Please design the table top of a robot's pedestal, 200 a year. Its centre is the datum.

Below it is a welded frame of 150 mm square steel tube, 1,300 mm along x and 1,500 along y outside. Two more rails run along y under the table, centred at x = ±140. On top lies a thin octagonal seat plate, 950 mm across, with a shelf 840 mm wide that reaches out to x = -592, then the robot's base.

The base has eight M20 bolts at (±365, ±246) and (±246, ±365), with 37 mm washers and nuts under the table, and two 16 mm dowels at (425, ±114). Water collects under the base along x = 0 and must get out.

The robot tilts the table with up to 24 kN m in any direction and twists it with 35 kN m. Fitters lean on the edges.

Eight bolts on a 440 mm radius share 24 kN m, which puts 24,000 / (8 x 0.44 / 2) = 13.6 kN on the worst one. The widest gap between rails is 285 mm. Taken as a free strip as wide as that gap, a 20 mm plate sees 13,600 x 285 / 4 over 17,500 mm³ beside the bolt hole, or 55 MPa. S235 is enough, and it welds well.

The plate is laser-cut to 1,350 x 1,550 mm. The 25 mm overhang gives the fillet weld a ledge all round. Corners have a 10 mm radius, and the outline is broken 0.4 mm for hands.

The 22 mm bolt holes and reamed 16 mm dowel holes are made after the frame is welded, so that distortion can't shift them. Three 22 mm drains at y = -280, 0 and 280 fall between the two inner rails.

CAD program (build123d, mm):

```python
"""Top plate. The origin is in the middle of its underside, and z points up."""

from collections import namedtuple
from math import asin, atan2, cos, degrees, hypot, radians, sin
from build123d import *

STOCK = 4  # on the machined faces of castings
LEAD_IN = 0.8
EDGE_BREAK = 0.4  # on the cut edges that a hand meets
FLANK_MILL = 20  # the end mill that cuts upright seats with its side
DRILL_POINT = 0.3  # its length, in diameters
PITCH = {3: 0.5, 4: 0.7, 5: 0.8, 6: 1, 8: 1.25, 10: 1.5, 12: 1.75, 16: 2, 20: 2.5}
CLEAR = {3: 3.4, 4: 4.5, 5: 5.5, 6: 6.6, 8: 9, 10: 11, 12: 13.5, 16: 17.5, 20: 22}
Facing = namedtuple("Facing", "plane d open height", defaults=(0, STOCK + 1))  # round face; open: the hole in it
Flat = namedtuple("Flat", "plane length width height", defaults=(STOCK + 1,))
Flank = namedtuple("Flank", "plane length start end")  # side-milled seat; the cutter points along its plane's y, from start to end
Seat = namedtuple("Seat", "plane d depth open mouth", defaults=(0, (LEAD_IN, LEAD_IN)))  # bore; mouth: width and depth of its lead-in
Recess = namedtuple("Recess", "plane d width")  # groove in a bore, under its plane
Rim = namedtuple("Rim", "plane d side arc", defaults=(1, (0, 360)))  # the broken edge of a boss (side 1) or an opening (-1); arc: from and to which angle
Spots = namedtuple("Spots", "plane points d height")  # spot faces and counterbores, by their floor
Holes = namedtuple("Holes", "plane points d depth reamed pointed", defaults=(False, False))  # pointed: it ends in the drill's cone


def near(y, x=0, z=0):
    return Plane((x, y, z), (1, 0, 0), (0, -1, 0))


def up(z, x=0, y=0):
    return Plane((x, y, z), (1, 0, 0), (0, 0, 1))


def spun(plane, angle):
    return Plane(plane.location * Rot(0, 0, angle))


def polar(r, angle, about=(0, 0)):
    return about[0] + r * cos(radians(angle)), about[1] + r * sin(radians(angle))


def pair(span):
    return [(-span / 2, 0), (span / 2, 0)]


def row(step, count):
    return [step * (k - (count - 1) / 2) for k in range(count)]


FRAME_WIDTH, FRAME_DEPTH = 1300, 1500
PLATE = 20
TOP_OVERHANG = 25
SEAT = 5
TABLE_DRAIN, TABLE_DRAINS = 22, [(0, y) for y in row(280, 3)]  # between the two inner rails under the table; they empty the room under the base
BASE_FOOT = 32
BASE_BOLTS = [polar(440, quarter + angle) for quarter in (0, 90, 180, 270) for angle in (34, 56)]
BASE_HOLES = Holes(up(BASE_FOOT - 2), BASE_BOLTS, CLEAR[20], BASE_FOOT - 2)
BASE_DOWELS = Holes(up(BASE_FOOT), [polar(440, -15), polar(440, 15)], 16, BASE_FOOT, True)
TOP_CUTS, SEAT_HOLES = ([BASE_HOLES._replace(plane=up(z), depth=thick), BASE_DOWELS._replace(plane=up(z), depth=thick + 1)] for z, thick in ((PLATE, PLATE), (0, SEAT)))
TOP_CUTS.append(Holes(up(PLATE), TABLE_DRAINS, TABLE_DRAIN, PLATE))


def belt(circles, inset=0):
    """The outline that runs anticlockwise round circles (x, y, r); a negative r is a hollow."""
    circles = [(x, y, r - inset) for x, y, r in circles]
    if len(circles) == 1:
        x, y, r = circles[0]
        return Wire([Edge.make_circle(r, up(0, x, y))])
    spans = list(zip(circles, circles[1:] + circles[:1]))
    normals = [degrees(atan2(b[1] - a[1], b[0] - a[0]) + asin((a[2] - b[2]) / hypot(b[0] - a[0], b[1] - a[1]))) - 90 for a, b in spans]
    edges = []
    for k, (a, b) in enumerate(spans):
        first, last = normals[k - 1], normals[k]
        wrap = (last - first) % 360 if a[2] > 0 else -((first - last) % 360)
        edges.append(Edge.make_three_point_arc(*(polar(a[2], first + wrap * share, a) for share in (0, 0.5, 1))))
        edges.append(Edge.make_line(polar(a[2], last, a), polar(b[2], last, b)))
    return Wire(edges)


def prism(circles, start, end, plane=near):
    return Solid.extrude(Face(plane(start) * belt(circles)), plane(end).origin - plane(start).origin)


def rod(plane, d, start, end):
    """A cylinder along a plane's normal."""
    return Solid.make_cylinder(d / 2, end - start, plane.offset(start))


def turned(profile, plane=Plane.XY):
    """A profile of (radius, height) revolved about a plane's normal."""
    return plane * Solid.revolve(Face(Wire.make_polygon([(r, 0, z) for r, z in profile])), 360, Axis.Z)


def places(cut, lift=0):
    """Where each hole of a feature lies."""
    return [cut.plane.location * Pos(x, y, lift) for x, y in cut.points]


def pitch_of(cut):
    return cut.fine or PITCH[cut.d]


def drilled_depth(cut):
    return cut.drilled or cut.depth + 3 * pitch_of(cut)


def rim_path(cut):
    """The radius on which the chamfer mill's point runs, two edge breaks deep."""
    return cut.d / 2 + cut.side * EDGE_BREAK


def handled(face):
    """The outline and the windows of a cut plate, without its screw holes."""
    return [wire for wire in face.wires() if wire.length > 200]


def cut_edges(plate):
    return [edge for face in plate.faces().filter_by(Axis.Z) for wire in handled(face) for edge in wire.edges()]


def machine(cuts):
    """Takes machined features off the part that is being built: faces and seats one by one, then all small holes."""
    drilled = []
    for cut in cuts:
        plane = cut.plane
        if isinstance(cut, Facing):
            add(rod(plane, cut.d, 0, cut.height), mode=Mode.SUBTRACT)
        elif isinstance(cut, Flat):
            add(plane * Solid.make_box(cut.length, cut.width, cut.height, up(0, -cut.length / 2, -cut.width / 2)), mode=Mode.SUBTRACT)
        elif isinstance(cut, Flank):
            r = FLANK_MILL / 2
            add(plane * prism([(x, r, r) for x, _ in pair(cut.length)], cut.start, cut.end), mode=Mode.SUBTRACT)
        elif isinstance(cut, Seat):
            r, (wide, deep) = cut.d / 2, cut.mouth
            add(turned([(0, -cut.depth), (r, -cut.depth), (r, -deep), (r + wide, 0), (0, 0)], plane), mode=Mode.SUBTRACT)
        elif isinstance(cut, Recess):
            add(rod(plane, cut.d, -cut.width, 0), mode=Mode.SUBTRACT)
        elif isinstance(cut, Rim):
            (start, end), r, deep = cut.arc, rim_path(cut), 2 * EDGE_BREAK
            vee = Face(Wire.make_polygon([(r, 0, -deep), (r + 2 * deep, 0, deep), (r - 2 * deep, 0, deep)]))
            add(spun(plane, start) * Solid.revolve(vee, end - start, Axis.Z), mode=Mode.SUBTRACT)
        elif isinstance(cut, Spots):
            add([rod(Plane(at), cut.d, 0, cut.height) for at in places(cut)], mode=Mode.SUBTRACT)
        elif isinstance(cut, Holes):
            r, deep = cut.d / 2, cut.depth + DRILL_POINT * cut.d * cut.pointed
            drilled += [turned([(0, -deep), (r, -cut.depth), (r, 1), (0, 1)], Plane(at)) for at in places(cut)]
        else:
            r, core, deep = cut.d / 2, (cut.d - pitch_of(cut)) / 2, drilled_depth(cut)
            tip = [(0, -deep), (core, -deep), (core, -cut.depth)] if deep > cut.depth else [(0, -deep)]
            drilled += [turned([*tip, (r, -cut.depth), (r, 1), (0, 1)], Plane(at)) for at in places(cut)]
    if drilled:
        add(drilled, mode=Mode.SUBTRACT)


def top_blank():
    with BuildSketch() as blank:
        RectangleRounded(FRAME_WIDTH + 2 * TOP_OVERHANG, FRAME_DEPTH + 2 * TOP_OVERHANG, 10)
    return blank.sketch


with BuildPart() as plate:
    extrude(top_blank(), PLATE)
    chamfer(cut_edges(plate), EDGE_BREAK)
    machine(TOP_CUTS)

result = plate.part
```
